We need the backing for the long rubber fender on each flank of an underwater vehicle. It stands on the edge of a 12 mm aluminium top plate, and runs straight for 1,170 mm, measured along its inner face from the forward corner.

At that corner it meets the next length of backing, which turns in by 38.9°; at the after corner another turns in by 45°. Its mid-height is 36 mm above the top plate's middle. The fender's back is 84 mm high. Six M10 screws hold it, at 85 mm and then every 200 mm, and reach 11 mm past its back. A 16 mm rib, 60 mm high, comes in at 45° behind, 726 mm from the forward corner.

A nudge puts about 10 kN on the fender. Seawater; eight a year.

Flat bar does this job without any forming: 12 × 80 mm 6061-T6, sawn, drilled and tapped. The 80 mm height backs nearly all of the 84 mm fender and leaves 2 mm of rubber over each edge. It also brings the lower edge 10 mm down over the top plate's edge, where the two are welded.

The thickness comes from the screws. They reach 11 mm into the bar, a little more than their own diameter, and 12 mm holds all of that without a nut behind, where foam would hide it.

Each end is cut at half the corner's angle, 19.4° forward and 22.5° aft, so that neighbouring bars meet face to face for welding. The outer face is therefore about 9 mm longer than the inner. The rib needs no feature of its own; it is welded to the plain back.

The model, in CadQuery:

```python
"""Side rail."""

import math
import cadquery as cq

HALF_BEAM, LENGTH = 825, 2160
POST_CHAMFER = 110
NOTCH_Y, NOTCH_R, NOTCH_LIP, NOTCH_FLARE = 484, 216, 680, 880
RAIL = (12, 80)
FENDER_PITCH = 200
SCREW_D = 10
AFT_PATH = [(NOTCH_LIP, NOTCH_Y + NOTCH_R), (HALF_BEAM, NOTCH_FLARE), (HALF_BEAM, LENGTH - POST_CHAMFER),
            (HALF_BEAM - POST_CHAMFER, LENGTH)]


def mitre(a, b):
    """How far the rail's back overhangs its front where the path turns between the side and the run from a to b."""
    turn = math.atan2(abs(b[0] - a[0]), b[1] - a[1])
    return RAIL[0] * math.tan(turn / 2)


def make_side_rail():
    flare, start, end, quarter = AFT_PATH
    long = end[1] - start[1]
    count = max(2, round(long / FENDER_PITCH))

    piece = (
        cq.Workplane("XY")
        .polyline([
            (0, 0),
            (long, 0),
            (long + mitre(end, quarter), -RAIL[0]),
            (-mitre(flare, start), -RAIL[0]),
        ])
        .close()
        .extrude(RAIL[1] / 2, both=True)
    )
    screws = (
        cq.Workplane("XZ", origin=(long / 2, 0, 0))
        .rarray(FENDER_PITCH, 1, count, 1)
        .circle(SCREW_D / 2)
        .extrude(RAIL[0])
    )
    return piece.cut(screws)


result = make_side_rail()
```
